This tube is both the clamping shank of a dial indicator and the front bearing of its 3.99 mm js5 spindle, which slides 5.3 mm and may have 0.005 to 0.015 mm of play. Stands and adapters grip it on the ISO 463 diameter of 8 mm h6 and need 12 mm clear. Measured outward from a flat on the aluminium case, it sits in a 7 mm H7 hole that runs 6.1 mm inward, inside an 8.4 mm spot face, and the contact point's grip comes as near as 18.2 mm; a thumb push on the spindle can pull stem and case apart with 50 N, hands are oily, and 10,000 are made a year.

Repeated clamping and oily hands suggest stainless steel; 303 turns and drills easily. The outside is ground to 8 h6 and stands 14.2 mm out from the flat, which leaves 4 mm to the contact point's grip at full travel.

A 7.025 mm seat, 6.2 mm long, is pressed in until the shoulder meets the spot face. At the least interference of an H7/r6 fit, 0.004 mm, it grips with about 10 MPa x 125 mm² x 0.15 = 190 N, well over the 50 N pull. A chamfer leads it in.

The spindle touches only the last 4 mm of the bore, honed to 4 mm JS5. Behind that the bore is relieved to 4.2 mm, so neither the press fit nor a clamp on the first 10 mm of the shank closes the bearing. A clamp that reaches further out can tighten it. Having the land at the outer end also supports the spindle close to the work.

CAD program (CadQuery, mm):

```python
"""Stem."""

import cadquery as cq

EDGE = 0.2
SEAT_D = 7.025
SEAT_L = 6.2
STEM_D, STEM_L = 8, 14.2  # ISO 463 clamping stem, 8 h6
BORE = 4
LAND_L, BORE_RELIEF = 4, 0.2  # the spindle runs in this honed land at the outer end, which lies outside the press fit
SEAT = [(SEAT_D / 2 - EDGE, -SEAT_L), (SEAT_D / 2, 2 * EDGE - SEAT_L), (SEAT_D / 2, 0)]
STEM = [*SEAT, (STEM_D / 2, 0), (STEM_D / 2, STEM_L - EDGE), (STEM_D / 2 - EDGE, STEM_L)]

sleeve = (
    cq.Workplane("XZ")
    .polyline([(0, -SEAT_L), *STEM, (0, STEM_L)])
    .close()
    .revolve(360, (0, 0, 0), (0, 1, 0))
    .faces("<Z")
    .workplane()
    .cboreHole(BORE, BORE + BORE_RELIEF, SEAT_L + STEM_L - LAND_L)
)

result = sleeve
```
